The track frame of a stair-climbing truck swings about the rear wheel axles. On each side a pivot is needed between the wheel bracket and the frame's side plate.

All distances run inward from the bracket's inner face, along the axle.

- The wheel's M10 axle bolt comes through the bracket and ends at 18 mm. It has no nut yet.
- The frame's plate lies between 5.5 and 13.5 mm. A plastic bush in it has a 16.2 mm bore.
- The plate swings through 17 degrees by hand and must stay on the pivot.
- Radial load, with shock: 1,500 N at the plate.
- From 18.5 mm inward, a moving belt passes 15.5 mm from the axis.
- Road water reaches the joint.
- The wheel must come off with ordinary hand tools.

Two per truck make 2,000 a year.

The axle bolt needs a nut exactly where the pivot has to be, so one piece serves as both. It is turned from C45 hexagon bar and tapped M10 right through. Tightened on the bolt, its end face clamps the bracket.

The round part is 16 mm in diameter and 14.3 mm long. The plate ends at 13.5 mm, so it keeps 0.8 mm of play and swings freely however hard the bolt is tightened. The hexagon head behind it, 6 mm thick, keeps the plate on. At 22 mm across flats its corners reach 12.7 mm from the axis, inside the belt's 15.5 mm.

The load acts 9.5 mm from the bracket: 1,500 × 9.5 = 14,250 N mm. On the 16 mm section with its 10 mm bore that is 42 MPa, low for C45. The zinc finish protects it from water.

The model, in OpenSCAD:

```openscad
// Pivot pin. Its end face on the bracket lies at z = 0, and inward is -Z.

$fn = 96;
eps = 0.01;

HALF_WIDTH = 241.5;
POST_W = 30;
POST_IN = HALF_WIDTH - POST_W;
BRACKET_T = 3;
RAIL_W = 45;
RAIL_Z = 172.5;
RAIL_OUT = RAIL_Z + RAIL_W / 2;
PLATE_T = 8;
PIVOT_D = 16;

PIVOT_GAP = POST_IN - BRACKET_T - RAIL_OUT - PLATE_T;
PIVOT_L = PIVOT_GAP + PLATE_T + 0.8;
PIVOT_HEAD = 6;
PIVOT_AF = 22;
PIVOT_PIN = [[PIVOT_D / 2 - 0.5, 0], [PIVOT_D / 2, -0.5], [PIVOT_D / 2, -PIVOT_L - eps]];

// Revolves a profile of [radius, z] corners about Z.
module turned(profile) {
    rotate_extrude() polygon(profile);
}

module rod(d, z0, z1) {
    translate([0, 0, min(z0, z1)]) cylinder(d = d, h = abs(z1 - z0));
}

module pin() {
    difference() {
        union() {
            turned(concat([[0, 0]], PIVOT_PIN, [[0, -PIVOT_L - eps]]));
            translate([0, 0, -PIVOT_L - PIVOT_HEAD])
                cylinder(r = PIVOT_AF / 2 / cos(30), h = PIVOT_HEAD, $fn = 6);
        }
        rod(10, -PIVOT_L - PIVOT_HEAD - eps, eps);
    }
}

pin();
```
